- Holds a baffle in the middle of a fire nozzle's mouth while 80 L/s of water rushes past.
- Datum: front face of the flow straightener, z along the jet.
- Straightener: hub 22 across and 26 thick, tapped M12 through its centre.
- Baffle: 13 bore, 10 thick at the hub, its rear face exactly at z 63.5, since that sets the spray gap. An M12 lock nut 14.4 high holds it from the front.
- Pull on the baffle: at most 1.0 MPa on a 92 disc, 6.6 kN forward.
- The passage round the piece is 66 wide at its narrowest.
- Raw and sea water; one per nozzle, 300 a year.

The distance between two shoulders sets the spray gap, so both are turned on one bar: 19.05 stainless, 63.5 long between them. The bar's own diameter gives each shoulder enough face and still leaves most of the 66 passage open.

Behind, an M12 stud 20 long goes into the hub. In front, a 12.94 pilot 6 long centres the baffle in its 13 bore, and the thread follows. The front end is 28 long; baffle and nut use 24.4, so the nut's locking collar is fully engaged.

The weakest place is the relief beside each thread, 9.55 across, or 71.6 mm². There 6,600 N gives 92 MPa, against about 205 for 304.

A 5 mm cross hole at z 10 takes a bar for tightening, so no flats are needed in the water's way.

The part in CadQuery (millimetres):

```python
"""Stem. z runs along the jet, but the straightener's front face, the brief's datum, lies at z 167 here."""

import cadquery as cq

COARSE = {2.5: 0.45, 3: 0.5, 4: 0.7, 5: 0.8, 6: 1, 8: 1.25, 10: 1.5, 12: 1.75}

BODY_L = 167
BAFFLE_FROM = 230.5
BAFFLE_WEB = 10
STEM_R, STEM_STUD, STEM_NOSE = 19.05 / 2, 20, 28  # 3/4 inch bar


def stud(d, root, tip):
    """Corners of a male thread with its relief, from the shoulder at root to the tip."""
    pitch, way = COARSE[d], 1 if tip > root else -1
    core, relief = d / 2 - 0.7 * pitch, root + way * 1.6 * pitch
    return [(core, root), (core, relief), (d / 2, relief), (d / 2, tip - way * 0.7 * pitch), (core, tip)]


def tommy_hole(r, z):
    """For the bar that tightens a round piece"""
    return cq.Workplane("YZ", origin=(0, 0, z)).circle(5 / 2).extrude(r + 1, both=True)


tip = BAFFLE_FROM + STEM_NOSE
stem = (
    cq.Workplane("XZ")
    .polyline([
        (0, BODY_L - STEM_STUD),
        *stud(12, BODY_L, BODY_L - STEM_STUD)[::-1],
        (STEM_R, BODY_L),
        (STEM_R, BAFFLE_FROM),
        (6.47, BAFFLE_FROM),
        (6.47, BAFFLE_FROM + BAFFLE_WEB - 4),
        *stud(12, BAFFLE_FROM + BAFFLE_WEB - 4, tip),
        (0, tip),
    ])
    .close()
    .revolve(360, (0, 0, 0), (0, 1, 0))
)

result = stem.cut(tommy_hole(STEM_R, BODY_L + 10))
```
